Please design the nut that tightens the tie rods of a small air cylinder. There are four on each, so 6,000 a year.

It works down a round hole in an aluminium end cap, 7 mm in diameter and 8.5 mm deep. Take the floor of that hole as datum. A 4.5 mm clearance hole goes through the floor, and an 8-32 rod end stands 5.5 mm up through it. The wall around the hole is only 0.9 mm at its thinnest, so the hole can't grow. A tool can reach the nut only along its axis, from the open end. The nut may stand up to 3 mm out of the hole.

Tightening torque is 1.1 N m, for 1.3 kN of pull. A shock can add 1.1 kN. The aluminium under the nut must not yield; allow 360 MPa. Surroundings are dry and indoors.

No spanner or socket fits round a nut in a 7 mm hole, so the drive goes inside. The nut is a round sleeve of 6.8 mm diameter, with a hexagon socket for a 5/32 in key in its top 3.5 mm.

Below the socket are 6 mm of 8-32 thread, enough for the 5.5 mm of rod. Together they make 9.5 mm, so the nut stands 1 mm out of the hole.

The seat has 0.3 mm chamfers inside and out, which leaves a ring of about 12 mm². With pull and shock added in full, that is 2,400 / 12.3 = 195 MPa on the aluminium, inside the 360 allowed.

It's a small round part needed by the thousand, so I turn it from free-cutting steel bar. It is tapped and parted off, and then the socket is broached. Zinc plating protects it.

The part in OpenSCAD (millimetres):

```openscad
// Sleeve nut. Stands on its seat; the key socket is on top.

$fn = 96;

TIE_THREAD = 4.17;
EDGE = 0.3;  // chamfers of the seat, inside and out
SLEEVE_D = 6.8;
SLEEVE_L = 9.5;
SLEEVE_CROWN = 0.7;
SLEEVE_HEX = 3.97;  // 5/32 in key
SLEEVE_HEX_DEPTH = 3.5;
EPS = 0.01;

// A flat-bottomed hole with a 90 degree lead-in, going up from z = 0.
module chamfered_hole(d, depth, lead_in) {
    rotate_extrude()
        polygon([
            [0, -EPS],
            [d / 2 + lead_in + EPS, -EPS],
            [d / 2, lead_in],
            [d / 2, depth],
            [0, depth]
        ]);
}

module sleeve() {
    r = SLEEVE_D / 2;
    rotate_extrude()
        polygon([
            [0, 0],
            [r - EDGE, 0],
            [r, EDGE],
            [r, SLEEVE_L - SLEEVE_CROWN],
            [r - SLEEVE_CROWN, SLEEVE_L],
            [0, SLEEVE_L]
        ]);
}

difference() {
    sleeve();
    chamfered_hole(TIE_THREAD, SLEEVE_L + EPS, EDGE);
    translate([0, 0, SLEEVE_L - SLEEVE_HEX_DEPTH])
        cylinder(r = SLEEVE_HEX / 2 / cos(30), h = SLEEVE_HEX_DEPTH + EPS, $fn = 6);
}
```
